This part closes the gear case of a 15 t jack and carries the pinion's bearing. The teeth are forged and vary, so the pinion must be adjustable in height by 0.5 mm each way, then held. Positions are from the pinion's axis and the case's joint face.

The case's face is 124 x 117 mm, with an opening 106 x 100, its corners rounded to a 38 mm radius, and M8 threads in the metal outside those corners, at ±50 across and ±42 up. A recess in it, 5.5 deep and 42 tall, ends at ±54.5 across. The pinion runs in a bronze bush, 34 mm outside and 47 long, with a 38 x 3 flange inside the joint; it takes grease 26 mm out, from an M6 nipple. The lever turns from 48 mm out.

An upright M8 x 45 bolt, 19 mm out, has its head under the case's fork, 79 mm below the axis. Tooth forces are 14.6 kN sideways, 6 kN up and 3 kN outward. The jack works outdoors and gets dropped; 3,000 a year.

I cast it in ductile iron, which stands knocks, with the pattern drawn along the bearing boss. Face and bore are machined in one holding, so the shaft stands square to the joint.

The plate is 8 mm thick, with 11 mm pads under the bolts. The boss tapers from 51 to 47 mm round the 34 mm bore and ends 47.5 mm out, just short of the lever. A small cone at the mouth leads the bush in.

Height and side are handled apart. The bolt holes are 9 mm, which gives the 0.5 mm each way. Two tongues behind the plate, 24 mm tall and 5 deep, fit the recess's ends with 0.05 mm of play and take the side force: 14.6 kN / (24 × 5) = 122 MPa on one of them. They slide freely up and down.

Below the boss a lug with 13 mm of M8 thread takes the upright bolt, which pulls the cover down against the teeth's lift. Its top is milled flat for a lock nut.

The model, in FreeCAD:

```python
"""Gear cover."""

import math
import FreeCAD as App
import Part
from FreeCAD import Vector

FACE = 67
BOX_R = 9
MESH_Y = 86
BOLT_X = 50
BOLT_Z = 42
BOLT_D = 8
COVER_W, COVER_H, COVER_T, PAD_D, PAD_H, BOLT_HOLE = 124, 116.5, 8, 22, 11, 9
TONGUE_X = (47, 54.5)
TONGUE_L = 24
TONGUE_H = 5
TONGUE_PLAY = 0.1
BOSS_R = (25.5, 23.5)
BOSS_END = 114.5
BUSH_D = 34
BUSH_LEAD = 0.8
NIPPLE_Y = 93
COVER_LUG_R, COVER_LUG_TOP, COVER_LUG_H = 10, 44, 13
GREASE_NIPPLE_D = 6  # thread, major diameter
COVER_NIPPLE = (BOSS_R[0] - 0.5, 0, NIPPLE_Y - FACE)
BOLTS = [(x, z) for z in (BOLT_Z, -BOLT_Z) for x in (-BOLT_X, BOLT_X)]


def polygon_face(points):
    return Part.Face(Part.makePolygon(points + points[:1]))


def turned(points):
    """A round body from its half section: (r, z) about Z."""
    section = polygon_face([Vector(r, 0, z) for r, z in points])
    return section.revolve(Vector(0, 0, 0), Vector(0, 0, 1), 360)


def rounded_rectangle(width, height, radius, z):
    x, y = width / 2 - radius, height / 2 - radius
    arcs = [
        Part.makeCircle(radius, Vector(cx, cy, z), Vector(0, 0, 1), start, start + 90)
        for cx, cy, start in ((x, y, 0), (-x, y, 90), (-x, -y, 180), (x, -y, 270))
    ]
    edges = []
    for arc, following in zip(arcs, arcs[1:] + arcs[:1]):
        side = Part.makeLine(arc.Vertexes[-1].Point, following.Vertexes[0].Point)
        edges += [arc, side]
    return Part.Wire(edges)


def cover_lug():
    """The lug for the mesh bolt, its end faces drafted from the height of the bolt."""
    z = MESH_Y - FACE
    # flanks run from the round top to a foot of radius 1 inside the plate
    foot_x, foot_z, foot_r = COVER_LUG_R, 3, 1
    way = math.hypot(foot_x, foot_z - z)
    a = math.atan2(foot_z - z, foot_x) + math.acos((COVER_LUG_R - foot_r) / way)
    low = (foot_x + foot_r * math.cos(a), foot_z + foot_r * math.sin(a))
    high = (COVER_LUG_R * math.cos(a), z + COVER_LUG_R * math.sin(a))
    y = -COVER_LUG_TOP + 4
    low_left, low_right = Vector(-low[0], y, low[1]), Vector(low[0], y, low[1])
    high_left, high_right = Vector(-high[0], y, high[1]), Vector(high[0], y, high[1])
    outline = Part.Wire([
        Part.makeLine(low_left, low_right),
        Part.makeLine(low_right, high_right),
        Part.Arc(high_right, Vector(0, y, z + COVER_LUG_R), high_left).toShape(),
        Part.makeLine(high_left, low_left),
    ])
    lug = Part.Face(outline).extrude(Vector(0, -(COVER_LUG_H + 8), 0))

    inner, outer = -COVER_LUG_TOP + 1.8, -COVER_LUG_TOP - COVER_LUG_H
    top = z + COVER_LUG_R + 1
    slope = math.tan(math.radians(1.5))
    drafted = polygon_face([
        Vector(-2 * COVER_LUG_R, outer - z * slope, 0),
        Vector(-2 * COVER_LUG_R, inner + z * slope, 0),
        Vector(-2 * COVER_LUG_R, inner - (top - z) * slope, top),
        Vector(-2 * COVER_LUG_R, outer + (top - z) * slope, top),
    ]).extrude(Vector(4 * COVER_LUG_R, 0, 0))
    return lug.common(drafted)


def cover_outside():
    """z runs outward from the joint face."""
    draft = COVER_T * math.tan(math.radians(2))
    plate = Part.makeLoft(
        [
            rounded_rectangle(COVER_W, COVER_H, BOX_R, 0),
            rounded_rectangle(COVER_W - 2 * draft, COVER_H - 2 * draft, BOX_R - draft, COVER_T),
        ],
        True,
        True,
    )
    top = max(plate.Faces, key=lambda face: face.CenterOfMass.z)
    plate = plate.makeFillet(2.5, top.Edges)

    boss = turned([(0, 1), (37, 1), (37, COVER_T), (BOSS_R[0], COVER_T), (BOSS_R[1], BOSS_END - FACE), (0, BOSS_END - FACE)])
    foot = [
        edge for edge in boss.Edges
        if isinstance(edge.Curve, Part.Circle) and abs(edge.Curve.Radius - BOSS_R[0]) < 1e-6
    ]
    boss = boss.makeFillet(10, foot)

    body = plate.fuse(boss)
    for x, y in BOLTS:
        pad = Part.makeCone(PAD_D / 2 + 0.5, PAD_D / 2 - 0.5, PAD_H - 4, Vector(x, y, 4))
        body = body.fuse(pad)
    return body.fuse(cover_lug()).removeSplitter()


cover = cover_outside()

# two tongues take the teeth's side force, and let the cover slide up and down
inner, outer = TONGUE_X[0], TONGUE_X[1] - TONGUE_PLAY / 2
for x in (-outer, inner):
    cover = cover.fuse(
        Part.makeBox(outer - inner, TONGUE_L, TONGUE_H, Vector(x, -TONGUE_L / 2, -TONGUE_H))
    )

cover = cover.cut(
    turned([(0, 0), (BUSH_D / 2 + BUSH_LEAD, 0), (BUSH_D / 2, BUSH_LEAD), (BUSH_D / 2, BOSS_END), (0, BOSS_END)])
)

# their play sets the mesh, and ends before the teeth can jam
for x, y in BOLTS:
    cover = cover.cut(Part.makeCylinder(BOLT_HOLE / 2, PAD_H, Vector(x, y, 0)))

cover = cover.cut(
    Part.makeCylinder(GREASE_NIPPLE_D / 2, BUSH_D / 2, Vector(*COVER_NIPPLE), Vector(-1, 0, 0))
)

# seat of the lock nut
cover = cover.cut(Part.makeBox(30, 4, 30, Vector(-15, -COVER_LUG_TOP, COVER_T + 2)))

cover = cover.cut(
    Part.makeCylinder(BOLT_D / 2, 20, Vector(0, -COVER_LUG_TOP + 1, MESH_Y - FACE), Vector(0, -1, 0))
)

result = cover.removeSplitter()
Part.show(result)
```
